- Arm that reaches from a moulded back yoke over the left shoulder blade and holds the shoulder strap of a worn lifting aid.
- Datum: the lower of two M5 screws, where it meets the metal tang that the horn is clamped against. Up the back is +y, away from the wearer +z.
- Upper screw at y = 33 mm.
- The foot lies in a yoke recess 42.4 mm wide and 14 mm deep, from y = -11 to the yoke's edge at 48. A metal neck crosses the recess's lower left corner, below a line from 6 mm left at y = -11 to 21 mm left at y = -5.
- Each screw has a steel collar: shank 8 × 4.5 mm standing on the tang, flange 14 × 1.5 mm.
- 25 mm webbing passes up and down through the horn 26 mm either side of y = 241, z = -38, where the horn droops 16°.
- Load: 72 N there, toward the wearer.
- -10 to +40 °C, knocks, rain. 300 a year, for several years.

The strap's 72 N acts 191 mm beyond the root, so the root carries 13.8 N m. A long curved arm that is deep at the root and thin at its end would be mostly chips if milled. I mould it in PA6-GF30, cored from the wearer's side to 3.5 mm walls and 2.4 mm ribs.

The section falls from 48 × 23 mm at its own shoulder, just beyond the yoke, to 38 × 12 mm at the slots. The load puts the outer side in tension, so the foot blends into the shoulder there with R2. The foot's two ribs run on through the first bay. I estimate 43 MPa at the root, to be tested.

Under each collar's flange the nylon is 4.5 mm thick, equal to the shank, so the screw clamps steel on metal. The foot is 42 mm wide, with its lower left corner cut off for the neck. The two slots are about 27 mm wide, with 3° draft where the mould's halves meet. Their edges are rounded to R1 on both faces of the horn: sharp ones, down to about 71° where the horn droops, would chafe the loaded webbing.

The part in build123d (millimetres):

```python
"""Left horn, drawn as the right one and mirrored at the end.

The brief's datum lies at x = -86, y = -13, z = -6 in the result. In the comments, up is +z, away from the wearer.
"""

import functools
import math
from build123d import *

NARROW = 25
YOKE_TOP, YOKE_UNDER = 12, -20
YOKE_EDGE = 6
KNEE_SLANT = 23
WALL, RIB, RIB_FILLET, DRAFT, BORE_DRAFT = 3.5, 2.4, 1.5, 1, 0.6  # of the mouldings
HORN_X = 86
HORN_FOOT_W, HORN_FOOT_T, HORN_FOOT_FROM = 42, 14, -23
HORN_FOOT_MITRE = -57.5  # its outer corner at the -y end is cut off at KNEE_SLANT, clear of the metal neck
HORN_SCREWS = [-13, 20]
HORN_LIMITER = (8, 4.5)
LIMITER_ROOM, LIMITER_PLAY = 14.6, 0.2
HORN_BLEND = 2  # from the foot into the shoulder at the root
HORN_BAY_W = 37  # the first bay at the root, where its walls take over from the foot's
HORN_POCKETS = [(40, 90), (92, 143), (145, 196.5), (209.5, 246.5), (259.5, 279), (281, 297)]  # from and to y
HORN = [  # y, x from HORN_X, z, width, thickness, cant
    (36.5, 0, -8.5, 48, 23, 4), (84, 1.5, -10.5, 40, 16.5, 7), (132, 1.5, -18.5, 36.5, 13.5, 5), (180, 0.5, -30.5, 37, 12.5, 2),
    (228, 0, -44, 38, 12, 0), (254, 0, -51.5, 38, 12, 0), (280, -2, -59.5, 33.5, 10.5, 0), (302, -7, -67.5, 17, 6, 0),
]
HORN_SLOTS_AT, HORN_DROOP, HORN_SLOT_PITCH, HORN_SLOT = 4, 16, 52, 5.5
HORN_SLOT_ROUND = 1  # of the slots' edges, over which the loaded webbing bends
DOWN = (Align.CENTER, Align.CENTER, Align.MAX)


def sin(angle):
    return math.sin(math.radians(angle))


def cos(angle):
    return math.cos(math.radians(angle))


def tan(angle):
    return math.tan(math.radians(angle))


def within(plane, origin=(0, 0, 0), x=(1, 0, 0), z=(0, 0, 1)):
    """A frame that is given in the coordinates of another."""
    x, z = (plane.from_local_coords(Vector(v)) - plane.origin for v in (x, z))
    return Plane(plane.from_local_coords(Vector(origin)), x, z)


KNEE_FRAME = Plane((0, 0, 0), (cos(KNEE_SLANT), sin(KNEE_SLANT), 0), (sin(KNEE_SLANT), -cos(KNEE_SLANT), 0))
SLOT_FRAME = Plane((HORN_X, HORN[HORN_SLOTS_AT][0], HORN[HORN_SLOTS_AT][2]), (0, -cos(HORN_DROOP), sin(HORN_DROOP)), (0, sin(HORN_DROOP), cos(HORN_DROOP)))
HORN_HALF = HORN[HORN_SLOTS_AT][4] * cos(HORN_DROOP) / 2


def edges_at(rows, u):
    """Both edges at u, on smooth curves through the rows (u, one edge, the other) that never overshoot."""
    u = min(max(u, rows[0][0]), rows[-1][0])
    k = max(i for i in range(len(rows) - 1) if rows[i][0] <= u)
    step = rows[k + 1][0] - rows[k][0]
    f, found = (u - rows[k][0]) / step, []
    for column in (1, 2):
        rates = [(b[column] - a[column]) / (b[0] - a[0]) for a, b in zip(rows, rows[1:])]
        slopes = [rates[0], *(2 * p * q / (p + q) if p * q > 0 else 0 for p, q in zip(rates, rates[1:])), rates[-1]]
        found.append((1 - f) ** 2 * ((1 + 2 * f) * rows[k][column] + f * step * slopes[k]) + f * f * ((3 - 2 * f) * rows[k + 1][column] + (f - 1) * step * slopes[k + 1]))
    return found


SEAT_Z = YOKE_UNDER + HORN_FOOT_T
HORN_LIMITER_Z = SEAT_Z - HORN_LIMITER[1]


def pockets(solid, outlines):
    """What is cored out of a moulding from below: drafted pockets that end one wall under its top."""
    with BuildPart(mode=Mode.PRIVATE) as cores:
        for outline, under in outlines:
            with BuildPart() as core:
                with BuildSketch(Plane.XY.offset(under)) as cell:
                    Polygon(*outline, align=None)
                    fillet(cell.vertices(), RIB_FILLET)
                extrude(amount=YOKE_TOP - YOKE_UNDER + WALL)
                draft(core.faces().sort_by(Axis.Z)[1:-1], Plane.XY.offset(under), DRAFT)
        add(Pos(0, 0, -WALL) * solid, mode=Mode.INTERSECT)
    return cores.part


def horn_pockets():
    """Two rows beside a middle rib, and four round the nuts in the foot, whose two ribs run on through the root and the first bay."""
    flanks = [(y, HORN_X + x - width / 2 + WALL + 0.3, HORN_X + x + width / 2 - WALL - 0.3) for y, x, _, width, *_ in HORN]
    levels = [(y, z - thick / 2 - 2.5, 0) for y, _, z, _, thick, _ in HORN]
    boss, edge, ends = LIMITER_ROOM / 2 + RIB, HORN_FOOT_W / 2 - WALL, (HORN_FOOT_FROM + RIB, HORN[0][0] - 1)
    cells = []
    for start, end in HORN_POCKETS:
        (a, b), (c, e), ribs = edges_at(flanks, start), edges_at(flanks, end), [-RIB / 2, RIB / 2]
        if start == HORN_POCKETS[0][0]:
            a, b, ribs = HORN_X - HORN_BAY_W / 2, HORN_X + HORN_BAY_W / 2, [-boss, RIB - boss, *ribs, boss - RIB, boss]
        near, far = ([left, *((left + right) / 2 + x for x in ribs), right] for left, right in ((a, b), (c, e)))
        cells += [([(near[k], start), (near[k + 1], start), (far[k + 1], end), (far[k], end)], edges_at(levels, end)[0]) for k in range(0, len(near), 2)]
    between = [((RIB - boss, boss - RIB), ys) for ys in ((HORN_SCREWS[0] + boss, HORN_SCREWS[1] - boss), (HORN_SCREWS[1] + boss, ends[1]))]
    for xs, ys in (((-edge, -boss), ends), *between):
        cells.append(([(HORN_X + xs[i], ys[j]) for i, j in ((0, 0), (1, 0), (1, 1), (0, 1))], YOKE_UNDER - 1))
    mitred = [(x, (HORN_FOOT_MITRE + RIB) / cos(KNEE_SLANT) + x * tan(KNEE_SLANT)) for x in (HORN_X + boss, HORN_X + edge)]
    return [*cells, (mitred + [(x, ends[1]) for x, _ in mitred[::-1]], YOKE_UNDER - 1)]


def horn_arm(corner, grow=0.0):
    """The horn's solid arm; corner is the rounding of its section, as a share of the thickness."""
    with BuildPart(mode=Mode.PRIVATE) as arm:
        for stretch in (HORN[: HORN_SLOTS_AT + 1], HORN[HORN_SLOTS_AT:]):
            for y, x, z, width, thick, cant in stretch:
                with BuildSketch(Plane.XZ.offset(-y)), Locations((HORN_X + x, z)):
                    RectangleRounded(width, thick + grow, corner * thick, rotation=-cant)
            loft()
    return arm.part


def horn_slots():
    """Two slots for 25 mm webbing with rounded edges, and the air over and under them.

    The edges are rounded on an arm with squarer corners, since the slots' ends reach into the horn's own rounding.
    """
    top, pitch = Plane(SLOT_FRAME.origin).offset(3 * HORN_HALF), HORN_SLOT_PITCH * cos(HORN_DROOP)
    with BuildPart(mode=Mode.PRIVATE) as slots:
        with BuildSketch(top), GridLocations(0, pitch, 1, 2):
            RectangleRounded(NARROW + 0.5, HORN_SLOT, 1)
        extrude(amount=-6 * HORN_HALF, taper=-3 * DRAFT)
    with BuildPart(mode=Mode.PRIVATE) as slotted:
        add(horn_arm(0.1, 0.1))  # 0.05 proud of the horn on each face, so that no faces coincide
        add(slots.part, mode=Mode.SUBTRACT)
        fillet([edge for face in slotted.faces() for rim in face.inner_wires() for edge in rim.edges()], HORN_SLOT_ROUND)
    with BuildPart(mode=Mode.PRIVATE) as rounded:
        with BuildSketch(top), GridLocations(0, pitch, 1, 2):
            Rectangle(NARROW + 8, 14)
        extrude(amount=-6 * HORN_HALF)
        add(slotted.part, mode=Mode.SUBTRACT)
    return rounded.part


def horn_blend(foot, shoulder):
    """The fillet round the upper half of the foot, which the harness puts in tension."""
    with BuildPart(mode=Mode.PRIVATE) as blend:
        add(foot)
        with Locations(shoulder):
            Box(2 * HORN_FOOT_W, 2 * HORN_FOOT_T, WALL, align=DOWN)
        fillet(blend.faces().filter_by(shoulder).sort_by(Axis.Y)[0].inner_wires()[0].edges(), HORN_BLEND)
        for plane in (shoulder, Plane(shoulder.origin)):
            split(bisect_by=plane)
    return blend.part


@functools.cache
def make_right_horn():
    root, middle = HORN[0][0] + 0.1, YOKE_UNDER + HORN_FOOT_T / 2
    with BuildPart() as horn:
        add(horn_arm(0.45))
        with BuildSketch(Plane.YZ):  # draft on the shoulder at its root
            Polygon((0, middle), *[(root + abs(z) * tan(2 * DRAFT), middle + z) for z in (-20, 0, 20)], align=None)
        extrude(amount=2 * HORN_X, mode=Mode.SUBTRACT)
        with BuildPart() as foot:
            with BuildSketch(Plane.XY.offset(middle)), Locations((HORN_X, HORN_FOOT_FROM)):
                Rectangle(HORN_FOOT_W, root + 2 - HORN_FOOT_FROM, align=(Align.CENTER, Align.MIN))
            extrude(amount=HORN_FOOT_T / 2, both=True, taper=DRAFT)
            long_edges = foot.edges().filter_by(Axis.Y).group_by(Axis.Z)
            fillet(long_edges[0] + long_edges[-1], YOKE_EDGE)
        add(horn_blend(foot.part, Plane((HORN_X, root, middle), (1, 0, 0), (0, -cos(2 * DRAFT), sin(2 * DRAFT)))))
        with BuildSketch(within(KNEE_FRAME, x=(0, 0, -1), z=(1, 0, 0))):
            Polygon((2 * HORN_FOOT_MITRE, middle), *[(HORN_FOOT_MITRE + abs(z) * tan(DRAFT), middle + z) for z in (-20, 0, 20)], align=None)
        extrude(amount=2 * HORN_X, mode=Mode.SUBTRACT)
        add(pockets(horn.part, horn_pockets()), mode=Mode.SUBTRACT)
        with Locations(*[(HORN_X, y, HORN_LIMITER_Z) for y in HORN_SCREWS]):
            Cone(LIMITER_ROOM / 2 + HORN_FOOT_T * tan(BORE_DRAFT), LIMITER_ROOM / 2, HORN_FOOT_T, align=DOWN, mode=Mode.SUBTRACT)
            Hole((HORN_LIMITER[0] + LIMITER_PLAY) / 2, HORN_FOOT_T)
        add(horn_slots(), mode=Mode.SUBTRACT)
    return horn.part


part = make_right_horn()
about = Plane.YZ

with BuildPart() as other:
    add(mirror(part, about, mode=Mode.PRIVATE))

result = other.part
```
